After winding, each stator slot has to be shut toward the rotor, and the two coils in it, which belong to different phases at 400 V, kept apart at up to 155 °C. The slot is lined with a 156 mm long plastic channel. Measured from the motor's axis, the channel's two lips offer a ledge at radius 63.5 with a 5 mm gap between them; it is 15.4 mm wide inside there, and its floor is at radius 77.5. The nearest wire lies 0.95 mm above the ledge, about 3.6 mm is free between the coils, and the piece must go in from one end: 18,000 a year, twelve to a motor.

One T-shaped extrusion in PPSU does both jobs, so there is no loose phase separator to place. The foot is 0.9 mm thick, which is all that the 0.95 mm under the wires allows. It is 15 mm wide and covers the 5 mm gap with about 4.5 mm of lap on each lip, so a wire has a long way to bare iron.

Its edges are bevelled by 30° toward the ledge, where the channel is narrowest, so it slides along without jamming.

The fin is 0.7 mm thick and leaves over 1 mm to the coils on either side when it is pushed in. It ends at radius 77, 0.5 mm short of the channel's floor, so that the foot and not the fin decides how the wedge lies. The length matches the channel's 156 mm, and the phases stay parted beyond the iron.

The part in FreeCAD (millimetres):

```python
"""Slot wedge. Lies on the liner's lips and shuts the slot; its fin parts the two phases."""

import math
import FreeCAD as App
import Part
from FreeCAD import Vector

SHEET_T, SHEET_COUNT = 0.5, 300
STACK_L = SHEET_T * SHEET_COUNT
SLOT_FROM = 63
SLOT_LINER_T = 0.5
SLOT_LINER_CUFF = 3
WEDGE_T, WEDGE_W, WEDGE_BEVEL, WEDGE_FIN_T, WEDGE_FIN_TO = 0.9, 15, 30, 0.7, 77


def tan(angle):
    return math.tan(math.radians(angle))


def wedge_outline():
    foot = SLOT_FROM + SLOT_LINER_T
    side = [(foot, WEDGE_W / 2 - WEDGE_T * tan(WEDGE_BEVEL)), (foot + WEDGE_T, WEDGE_W / 2), (foot + WEDGE_T, WEDGE_FIN_T / 2), (WEDGE_FIN_TO, WEDGE_FIN_T / 2)]
    return [(x, -y) for x, y in side] + side[::-1]


points = [Vector(x, y, -SLOT_LINER_CUFF) for x, y in wedge_outline()]
profile = Part.Face(Part.makePolygon(points + points[:1]))
wedge = profile.extrude(Vector(0, 0, STACK_L + 2 * SLOT_LINER_CUFF))

result = wedge
Part.show(result)
```
